A small servo needs the upper section of its housing, which closes the gear room from a 30.4×13.5 mm seam at z 16.2, fits over the locating lips of the section below (0.7 mm high, outer faces 0.9 mm in from the case's sides) and hangs the servo in a 31×14 mm cut-out, on a plate at z 18.7, by two M2 screws in 4.7 mm rubber bushes 36.6 mm apart (origin mid-base, x along the case). It holds a 10×2.5 mm ball bearing at x −8.5, z 26.1, loaded with up to 55 N, round a 6 mm output that turns an 11.3 mm wheel up to z 25.9, and steadies gear pins of 1.485 mm at x −1.5 (top z 27.3) and 1.185 mm at x 5.25 (top z 26.4). Four 1.4 mm screws come from below at x ±13.5, y ±5.05 and end at z 23; a horn turns above z 29.8, a 5×9 mm label goes on top, and owners must be able to lift off each of the 100,000 made a year by hand.

PA6-GF30, injection moulded, gives the ears and the bearing seat in one piece.

The bearing is pressed from below into a seat 0.03 mm undersize, against a shoulder. The tower's ring, 12.4 mm across at its foot, leaves at least 1.1 mm round it, and the crown ends at z 29.5, clear of the horn. The neck behind the tower gives height for the first pin's socket and still leaves over 0.7 mm of roof. Both sockets are 0.01 mm wider than their pins, so the cover slips off and leaves the gears standing.

The wheel turns in a drafted bay, with at least 0.15 mm round its teeth. The screws cut 6.8 mm into 1.15 mm pilot holes in the corner bosses.

The ears are 2 mm thick and 41.3 mm over their ends, with a cove at each root. Slots 3 mm wide open the bush holes to the tips. The label lies in a 0.3 mm recess on a shield-shaped pad.

CAD program (CadQuery, mm):

```python
"""Top cover."""

import math
import cadquery as cq

LENGTH, WIDTH, HEIGHT = 30.4, 13.5, 29.5
CORNER_R, EDGE_R, DRAFT = 0.6, 0.2, 0.5
SEAM_Z = 16.2
SHOULDER_Z = 26.4
WALL = 0.9
RIB = 0.8
LIP_PLAY = 0.05
CEILING_Z = 25.5
EAR_SPAN, EAR_Z, EAR_T = 41.3, 18.7, 2
EAR_PITCH, EAR_HOLE, EAR_SLOT = 36.6, 4.7, 3  # for M2 screws in rubber mounting bushes
EJECTOR_PITCH, EJECTOR_D, EJECTOR_DEPTH = (34.2, 8.6), 2, 0.1  # the ejector pins' marks under the ears
SCREW_L = 22
SCREW_INSET = 1.7
SCREW_HOLE, SCREW_PILOT, SCREW_SEAT_Z, SCREW_BOSS_R = 1.6, 1.15, 1, 1.25  # the screws cut 6.8 mm into the top cover
SCREWS = [(i * (LENGTH / 2 - SCREW_INSET), j * (WIDTH / 2 - SCREW_INSET)) for i in (-1, 1) for j in (-1, 1)]
OUTPUT_X = -8.5
CROWN_D, CROWN_HOLE, RING_D, RING_Z = 10.7, 6.2, 12.4, 29
PLINTH_D, PLINTH_LOW_Z, NECK_ANGLE, NECK_W = 13.2, 26.7, 52, 5.1
RIDGE_X, RIDGE_Z, SADDLE_X, SADDLE_Z = -0.4, 28.55, 1, 28.05
HUMP_X, HUMP_Y, HUMP_D, HUMP_Z = 4.6, -1.4, 10.2, 27.7  # the hump lies off the centre line
PAD_Z, RECESS_DEPTH = 28.5, 0.3
PAD_FOOT = (3.6, 13.8, 13.2, 9.9, 0.9, 1.5)
PAD_TOP = (3.75, 12.8, 13, 9.6, 0.8, 1.3)
PAD_RECESS = (4.2, 11.1, 12, 9.5, 0.5, 0.8)
PAD_CORE = (4.6, 12.1, 11.2, 8, 0.4, 0.6)


class Gear:
    def __init__(self, module, teeth, shift, z, face):
        self.module, self.teeth, self.shift, self.z, self.face = module, teeth, shift, z, face


FINE = 0.3
COARSE = 0.4  # the last mesh carries 40 N at stall
SHIFT = 0.4
WHEELS = {1: Gear(FINE, 36, -SHIFT, 16.7, 0.8), 2: Gear(FINE, 36, -SHIFT, 19.7, 0.8), 3: Gear(FINE, 36, -SHIFT, 21, 1.5)}
PINIONS = {1: Gear(FINE, 9, SHIFT, 16.6, 4.2), 2: Gear(FINE, 9, SHIFT, 19.6, 4), 3: Gear(COARSE, 8, SHIFT, 20.9, 5.1)}
OUTPUT_WHEEL = Gear(COARSE, 27, -SHIFT, 22.9, 3)
END_PLAY, RUNNING_GAP = 0.1, 0.2  # the gears on each pin float by three times END_PLAY
BAY_GAP = 0.15  # round the output wheel's teeth, at the narrow end of its bay in the top cover
LEAD_IN = 0.3
BEARING_PRESS = 0.03
SLIP = 0.01  # the cover slips onto the pins, and its bearing onto the output's journal: it lifts off and leaves the gears in place


def centres(a, b):
    return a.module * (a.teeth + b.teeth) / 2


def tip_d(gear):
    return gear.module * (gear.teeth + 2 + 2 * gear.shift)


CENTRE_X = OUTPUT_X + centres(PINIONS[3], OUTPUT_WHEEL)
FAR_X = CENTRE_X + centres(PINIONS[1], WHEELS[2])


class Pin:
    def __init__(self, d, length, z):
        self.d, self.length, self.z = d, length, z


CENTRE_BORE, FAR_BORE, PIN_PLAY = 1.5, 1.2, 0.015  # reamed H7, greased, on pins ground f7
CENTRE_PIN = Pin(CENTRE_BORE - PIN_PLAY, 12, 15.3)
FAR_PIN = Pin(FAR_BORE - PIN_PLAY, 8, 18.4)
PIN_HEADROOM = 0.25
BEARING_D = 10
BEARING_W = 2.5
BEARING_Z = 26.1


def level(z):
    return cq.Workplane("XY", origin=(0, 0, z))


def polar(radius, degrees):
    return radius * math.cos(math.radians(degrees)), radius * math.sin(math.radians(degrees))


def cylinder(x, y, z, radius, height):
    return cq.Workplane("XY", origin=(x, y, z)).circle(radius).extrude(height)


def cone(x, y, z, low_r, high_r, height):
    return cq.Workplane(obj=cq.Solid.makeCone(low_r, high_r, height, cq.Vector(x, y, z)))


def rounded(length, width, radius):
    return cq.Sketch().rect(length, width).vertices().fillet(radius).reset()


def room(wall, boss_r):
    """The inside of a case part, between its walls and the corner bosses, which reach this far round their screws."""
    side = 2 * (SCREW_INSET + boss_r)
    slant = (CEILING_Z - SEAM_Z) / math.cos(math.radians(DRAFT))
    inside = level(SEAM_Z).rect(LENGTH - 2 * wall, WIDTH - 2 * wall).extrude(slant, taper=DRAFT)
    boss = level(SEAM_Z).placeSketch(rounded(side, side, boss_r)).extrude(slant, taper=-DRAFT)
    for i in (-1, 1):
        for j in (-1, 1):
            inside = inside.cut(boss.translate((i * LENGTH / 2, j * WIDTH / 2, 0)))
    return inside


def shield(near_x, far_x, near_w, far_w, near_r, far_r):
    """The label pad's outline: straight toward the tower, with bowed sides and a bowed far end."""
    side_bow, end_bow = 0.03 * (far_x - near_x), 0.25
    dx, dy = far_x - near_x, (far_w - near_w) / 2
    chord = math.hypot(dx, dy)
    mid_x = (near_x + far_x) / 2 - side_bow * dy / chord
    mid_y = (near_w + far_w) / 4 + side_bow * dx / chord
    return (
        cq.Sketch()
        .segment((near_x, -near_w / 2), (near_x, near_w / 2))
        .arc((near_x, near_w / 2), (mid_x, mid_y), (far_x, far_w / 2))
        .arc((far_x, far_w / 2), (far_x + end_bow, 0), (far_x, -far_w / 2))
        .arc((far_x, -far_w / 2), (mid_x, -mid_y), (near_x, -near_w / 2))
        .assemble()
        .vertices(">X")
        .fillet(far_r)
        .reset()
        .vertices("<X")
        .fillet(near_r)
        .reset()
    )


def plinth():
    """The tower's foot and its neck: one slope up to a ridge, then a hollow step down toward the pad."""
    start = cq.Vector(*polar(PLINTH_D / 2, NECK_ANGLE)) + cq.Vector(OUTPUT_X, 0)
    end_x, foot_z = PAD_RECESS[0], CEILING_Z
    flank = cq.Edge.makeTangentArc(start, cq.Vector(*polar(1, NECK_ANGLE - 90)), cq.Vector(end_x, NECK_W / 2))
    mid = flank.positionAt(0.5)
    body = (
        level(foot_z)
        .moveTo(start.x, start.y)
        .threePointArc((OUTPUT_X - PLINTH_D / 2, 0), (start.x, -start.y))
        .threePointArc((mid.x, -mid.y), (end_x, -NECK_W / 2))
        .lineTo(end_x, NECK_W / 2)
        .threePointArc((mid.x, mid.y), (start.x, start.y))
        .close()
        .extrude(HEIGHT - foot_z, taper=2 * DRAFT)
    )
    profile = (
        cq.Workplane("XZ", origin=(0, WIDTH, 0))
        .moveTo(RIDGE_X, RIDGE_Z)
        .lineTo(-LENGTH / 2, PLINTH_LOW_Z)
        .lineTo(-LENGTH / 2, foot_z)
        .lineTo(LENGTH / 2, foot_z)
        .lineTo(LENGTH / 2, SADDLE_Z)
        .lineTo(SADDLE_X, SADDLE_Z)
        .tangentArcPoint((RIDGE_X, RIDGE_Z), relative=False)
        .close()
        .extrude(2 * WIDTH)
    )
    return (
        body.intersect(profile)
        .edges()
        .filter(lambda e: e.BoundingBox().zmin > SHOULDER_Z and e.BoundingBox().xlen > 0.1)
        .fillet(0.12)
    )


case = rounded(LENGTH, WIDTH, CORNER_R)
cover = level(EAR_Z).placeSketch(case).extrude(SHOULDER_Z - EAR_Z, taper=DRAFT).faces(">Z").edges().fillet(EDGE_R)
cover = cover.union(level(EAR_Z).workplane(invert=True).placeSketch(case).extrude(EAR_Z - SEAM_Z, taper=DRAFT))

# Ears, with a cove at their roots
ears = (
    level(EAR_Z)
    .placeSketch(rounded(EAR_SPAN, WIDTH, CORNER_R - EDGE_R))
    .extrude(EAR_T, taper=DRAFT)
    .faces(">Z")
    .edges()
    .fillet(EDGE_R)
    .cut(level(EAR_Z).pushPoints([(-EAR_PITCH / 2, 0), (EAR_PITCH / 2, 0)]).circle(EAR_HOLE / 2).extrude(EAR_T))
    .cut(level(EAR_Z).pushPoints([(-EAR_SPAN / 2, 0), (EAR_SPAN / 2, 0)]).rect(EAR_HOLE, EAR_SLOT).extrude(EAR_T))
    .cut(level(EAR_Z).rarray(*EJECTOR_PITCH, 2, 2).circle(EJECTOR_D / 2).extrude(EJECTOR_DEPTH))
)
cover = cover.union(ears)
cove_l = WIDTH - 2 * CORNER_R
coves = (
    cq.Workplane("XZ", origin=(0, cove_l / 2, EAR_Z + EAR_T))
    .pushPoints([(-LENGTH / 2, 0), (LENGTH / 2, 0)])
    .rect(0.6, 0.7)
    .extrude(cove_l)
    .cut(
        cq.Workplane("XZ", origin=(0, cove_l / 2, EAR_Z + EAR_T + 0.37))
        .pushPoints([(-(LENGTH + 0.6) / 2, 0), ((LENGTH + 0.6) / 2, 0)])
        .circle(0.375)
        .extrude(cove_l)
    )
)
cover = cover.union(coves)

# Tower, hump and label pad
cover = cover.union(plinth())
lean = math.tan(math.radians(2))
tower = (
    cq.Workplane("XZ", origin=(OUTPUT_X, 0, 0))
    .polyline(
        [
            (0, CEILING_Z),
            (RING_D / 2, CEILING_Z),
            (RING_D / 2 - (RING_Z - CEILING_Z) * lean, RING_Z),
            (CROWN_D / 2 - (RING_Z - CEILING_Z) * lean, RING_Z),
            (CROWN_D / 2 - (HEIGHT - CEILING_Z) * lean, HEIGHT),
            (0, HEIGHT),
        ]
    )
    .close()
    .revolve(360, (0, 0, 0), (0, 1, 0))
    .edges("%CIRCLE")
    .edges(cq.selectors.RadiusNthSelector(-2))
    .fillet(0.3)
    .faces(">Z")
    .edges("%CIRCLE")
    .fillet(EDGE_R)
)
cover = cover.union(tower)
hump = (
    cone(HUMP_X, HUMP_Y, CEILING_Z, HUMP_D / 2 + 0.05, HUMP_D / 2 - 0.05, HUMP_Z - CEILING_Z)
    .faces(">Z")
    .edges()
    .fillet(0.3)
)
cover = cover.union(hump)
pad_foot_z = SHOULDER_Z - EDGE_R
pad = (
    level(pad_foot_z)
    .placeSketch(shield(*PAD_FOOT), shield(*PAD_TOP).moved(cq.Location(cq.Vector(0, 0, PAD_Z - pad_foot_z))))
    .loft(ruled=True)
    .faces(">Z")
    .edges()
    .fillet(0.15)
)
cover = cover.union(pad)
cover = cover.cut(level(PAD_Z - RECESS_DEPTH).placeSketch(shield(*PAD_RECESS)).extrude(RECESS_DEPTH))

# Gear room, cored up under tower, neck, hump and pad
cover = cover.cut(room(WALL - LIP_PLAY, SCREW_BOSS_R))
cover = cover.cut(
    level(CEILING_Z)
    .center(CENTRE_X, 0)
    .rect(2 * (CENTRE_X - OUTPUT_X), tip_d(PINIONS[3]) + 2 * RUNNING_GAP)
    .extrude(BEARING_Z - CEILING_Z)
)
cover = cover.cut(cylinder(HUMP_X, HUMP_Y, CEILING_Z, HUMP_D / 2 - WALL, HUMP_Z - WALL - CEILING_Z))
pad_ceiling = PAD_Z - RECESS_DEPTH - WALL
cover = cover.cut(level(CEILING_Z).placeSketch(shield(*PAD_CORE)).extrude(pad_ceiling - CEILING_Z))

# The output wheel's bay is drafted from the seam up to the bearing, past the end wall and two screw bosses
bay_r, bay_h = tip_d(OUTPUT_WHEEL) / 2 + BAY_GAP, BEARING_Z - SEAM_Z
cover = cover.cut(cone(OUTPUT_X, 0, SEAM_Z, bay_r + bay_h * math.tan(math.radians(DRAFT)), bay_r, bay_h))

# Bearing seat, relieved over the inner ring
seat_r = (BEARING_D - BEARING_PRESS) / 2
cover = (
    cover.cut(cylinder(OUTPUT_X, 0, BEARING_Z, seat_r, BEARING_W))
    .cut(cone(OUTPUT_X, 0, BEARING_Z, seat_r + LEAD_IN / 2, seat_r, LEAD_IN))
    .cut(cylinder(OUTPUT_X, 0, BEARING_Z, BEARING_D / 2 - 0.6, BEARING_W + 0.1))
    .cut(cylinder(OUTPUT_X, 0, BEARING_Z, CROWN_HOLE / 2, HEIGHT - BEARING_Z))
)

# Sockets for the gear pins and pilot holes for the screws
boss_z = PINIONS[2].z + PINIONS[2].face + 2 * END_PLAY
cover = cover.union(cone(FAR_X, 0, boss_z, FAR_PIN.d / 2 + RIB, FAR_PIN.d / 2 + WALL, pad_ceiling - boss_z))
for x, pin, mouth_z in ((CENTRE_X, CENTRE_PIN, BEARING_Z), (FAR_X, FAR_PIN, boss_z)):
    socket_r = (pin.d + SLIP) / 2
    cover = cover.cut(cylinder(x, 0, mouth_z, socket_r, pin.z + pin.length + PIN_HEADROOM - mouth_z))
    cover = cover.cut(cone(x, 0, mouth_z, socket_r + LEAD_IN, socket_r, LEAD_IN))
for x, y in SCREWS:
    cover = cover.cut(cylinder(x, y, SEAM_Z, SCREW_PILOT / 2, SCREW_SEAT_Z + SCREW_L + 0.8 - SEAM_Z))
    cover = cover.cut(cone(x, y, SEAM_Z, SCREW_HOLE / 2, SCREW_PILOT / 2, 0.4))

result = cover
```
